The forearm of a welding robot turns in a crossed roller bearing, 60 by 90 by 13 mm, sunk into the front of an aluminium housing; this ring holds the bearing's outer race in and carries the shaft seal before it. Measured from the housing's front face, the race lies 2 mm deep in the 90 mm bore, eight M4 threads stand on a 101 mm circle, and a flange of 110 mm diameter turns 10 mm in front; at zero, the dimple in that flange's rim stands midway between two of the threads. The seal is 68 by 82 by 7 mm, on a collar concentric with the bearing. The joint may see a bending moment of 550 N m at worst, in spatter and grinding dust, and fitters need to see its zero position from outside; 1,200 a year.

The moment tries to lift the bearing out on one side. The most loaded of eight screws takes 4 × 550 / (8 × 0.101) = 2.7 kN, less than the roughly 5 kN to which an M4 of class 12.9 is tightened. Aluminium 6061-T6 is enough for the ring, and it is turned from tube.

A spigot of 89.96 mm fits the housing's bore and so centres the seal on the bearing. It is 2.4 mm long where the race is 2 mm deep. The flange therefore stays 0.4 mm off the housing, and all the clamping goes into the race.

The seal sits in an 82 mm bore, 7 mm deep, against a shoulder of 79 mm. The ring stands 9 mm out from the housing, 1 mm short of the turning flange, so the screw heads are sunk in counterbores 4.5 mm deep. A 2 mm dimple in the 111 mm rim marks zero.

CAD program (CadQuery, mm):

```python
"""R bearing ring. z runs along the bearing's axis into the housing, whose front face lies at z = -138; the ring reaches from -147, its front, to -136, the race."""

import cadquery as cq

PILOT_PLAY = 0.04  # a pilot is this much under its H7 bore
CLAMP_GAP = 0.4  # under a clamp ring, so that it bears on a bearing that is 0.12 under its width
CLEARANCE = {3: 3.4, 4: 4.5, 5: 5.5, 6: 6.6, 8: 9, 10: 11, 16: 18}
NOSE_Y = -138
R_BEARING, R_BEARING_Y = (60, 90, 13), -136
R_RING_PCD = 101
R_FRONT_SEAL = (68, 82, 7)
R_MARK = -112.5

front, step, seat = -147, NOSE_Y - CLAMP_GAP, -140
flange = 111 / 2
pilot = (R_BEARING[1] - PILOT_PLAY) / 2
seal = R_FRONT_SEAL[1] / 2
bore = 79 / 2
edge = 0.4

# The (radius, z) outline, with a chamfer on each outside corner
half_section = [
    (flange - edge, front),
    (flange, front + edge),
    (flange, step - edge),
    (flange - edge, step),
    (pilot, step),
    (pilot, R_BEARING_Y - edge),
    (pilot - edge, R_BEARING_Y),
    (bore + edge, R_BEARING_Y),
    (bore, R_BEARING_Y - edge),
    (bore, seat + edge),
    (bore + edge, seat),
    (seal, seat),
    (seal, front + edge),
    (seal + edge, front),
]

# A dimple on each side of a joint; the two line up at the axis's zero, which tells the encoder its turn
zero_mark = (
    cq.Workplane("YZ", origin=(flange - 1.5, 0, -144))
    .circle(1)
    .extrude(2)
    .rotate((0, 0, 0), (0, 0, 1), R_MARK)
)

result = (
    cq.Workplane("XZ")
    .polyline(half_section)
    .close()
    .revolve(360, (0, 0, 0), (0, 1, 0))
    .faces("<Z")
    .workplane(origin=(0, 0, front))
    .polarArray(R_RING_PCD / 2, 0, 360, 8)
    .cboreHole(CLEARANCE[4], 7.5, 4.5)
    .cut(zero_mark)
)
```
